Thrust of 777 N tries to pull a drone motor's shaft up out of its lower bearing, and this piece stops it, while also clamping the bearing row with 7.5 kN. Taking the bearing's lower face as datum, the inner ring is 25 mm in the bore with 0.6 corners and 32 outside; the shaft ends 0.8 above the datum and has three M4 threads on a 14 circle. A fixed circlip leaves 36 mm across, and the aircraft's arm comes within 6 mm below. The piece turns with the shaft, sees damp air, and is needed 500 times a year.

The load enters at the ring, about 14 mm from the axis, and leaves by screws at 7 mm, so the piece bends like a plate. A solid disc 5 mm thick in stainless 420, hardened to 42 HRC, resists that and the damp. It is turned and parted from bar, then drilled in a jig.

At 31 mm across it covers the inner ring's face but stays inside its 32 mm edge, clear of the seal and the circlip. Contact from 26.2 to 31 is 216 mm²; clamp force and thrust together, 8.3 kN, give 38 MPa.

Three countersinks sink the M4 heads, so nothing projects toward the arm, which stays 1 mm away. About 2.7 mm of steel remains under each cone.

The part in CadQuery (millimetres):

```python
"""Retainer. It bears on the lower bearing's inner ring alone, and carries the thrust and the 7.5 kN of its screws.
Drawn upside down: z = 0 is the face on the bearing, and Z points down toward the arm."""

import cadquery as cq

LEAD_IN = 0.5
NOSE_D = 31
RETAINER_T, RETAINER_CIRCLE, RETAINER_SCREWS = 5, 14, 3
SUNK_HEAD = 2.24
SUNK_BY = 0.1
CLEARANCE = {2: 2.2, 2.5: 2.9, 3: 3.4, 4: 4.5}


def countersunk(body, d):
    """Clearance holes at the body's points, whose countersinks take an ISO 10642 head."""
    return body.cskHole(CLEARANCE[d], SUNK_HEAD * d + 2 * SUNK_BY, 90)


retainer = (
    cq.Workplane("XY")
    .circle(NOSE_D / 2)
    .extrude(RETAINER_T)
    .faces(">Z")
    .edges()
    .chamfer(LEAD_IN)
)

result = countersunk(
    retainer.faces(">Z").workplane().polarArray(RETAINER_CIRCLE / 2, 0, 360, RETAINER_SCREWS), 4
)
```
